- Ends the neck of a cryopump's vessel, where the cold head is bolted on.
- Datum: centre of the joint face; 0° points to the motor.
- Below: neck tube, 98 mm outside, 94 mm bore, joined permanently.
- Above: cold-head flange, 127 mm across, with a 93.9 mm spigot 3 mm long. A 2 mm O-ring cord seals round the spigot.
- All screws are M5 on a 114 mm circle:
  - at 45°, 135°, 225° and 315°, four hold the head from above and reach 6.5 mm past the joint;
  - at 0°, one passes up from below into the drive, pulling up to 2.5 kN;
  - at 75°, 105°, 180°, 255° and 285°, five end nominally 0.5 mm short of the joint.
- Vacuum inside, 1e-9 mbar. 300 needed yearly.

Two things matter here: a flat face that seals, and three kinds of screw position that must not disturb it. The flange is turned from stainless 304, 127 mm across to match the head and 11 mm thick, then drilled and tapped.

A collar of the tube's own 98 and 94 mm runs 5 mm below the flange, so the weld is a plain butt joint set back from the seal face. The O-ring sits in a step 99.4 mm across and 1.5 mm deep, which squeezes the 2 mm cord by a quarter; the head's spigot closes its inner side.

The four holding screws get M5 threads right through. The screw from below gets a 5.5 mm clearance hole. Opposite the other five are pockets 2 mm deep: a tip that came through would otherwise lift the joint off its O-ring. Electropolishing comes after welding.

The model, in FreeCAD:

```python
"""Neck flange."""

from math import cos, radians, sin
import FreeCAD as App
import Part
from FreeCAD import Vector


def polar(r, *angles):
    return [(r * cos(radians(a)), r * sin(radians(a))) for a in angles]


def bolt_circle(d, count, start=0):
    return polar(d / 2, *[start + 360 * k / count for k in range(count)])


CLEAR = {4: 4.5, 5: 5.5, 6: 6.6, 8: 9}
SEAT_DEPTH = 1.5
SEAT_WIDTH = 2.7
EDGE = 0.4
WALL = 2
NECK_D = 98
NECK_COLLAR = 5
NECK_BORE = NECK_D - 2 * WALL
HEAD_D, HEAD_T, HEAD_PCD = 127, 11, 114
FOOT_SCREWS, UNDER_SCREW = polar(HEAD_PCD / 2, 75, 105, 180, 255, 285), polar(HEAD_PCD / 2, 0)
NECK_SCREWS = bolt_circle(HEAD_PCD, 4, 45)
TIP_ROOM = 2
CENTRE = [(0, 0)]


def disc(d, z0, z1, x=0, y=0):
    return Part.makeCylinder(d / 2, abs(z1 - z0), Vector(x, y, min(z0, z1)))


def bore(shape, d, z0, z1, at=CENTRE):
    return shape.cut([disc(d, z0, z1, x, y) for x, y in at])


def ring_seat(shape, d, face, way=-1, at=CENTRE):
    """The step for an O-ring round a spigot of diameter d."""
    return bore(shape, d + 2 * SEAT_WIDTH, face, face + way * SEAT_DEPTH, at)


flange = disc(HEAD_D, -HEAD_T, 0)
rim = [e for e in flange.Edges if isinstance(e.Curve, Part.Circle)]
flange = flange.makeChamfer(EDGE, rim)
flange = flange.fuse(disc(NECK_D, -HEAD_T - NECK_COLLAR, -HEAD_T)).removeSplitter()
flange = bore(flange, NECK_BORE, -HEAD_T - NECK_COLLAR, 0)
flange = ring_seat(flange, NECK_BORE, 0)
flange = bore(flange, 5, -HEAD_T, 0, NECK_SCREWS)
flange = bore(flange, CLEAR[5], -HEAD_T, 0, UNDER_SCREW)
flange = bore(flange, CLEAR[5], -TIP_ROOM, 0, FOOT_SCREWS)

result = flange.removeSplitter()
Part.show(result)
```
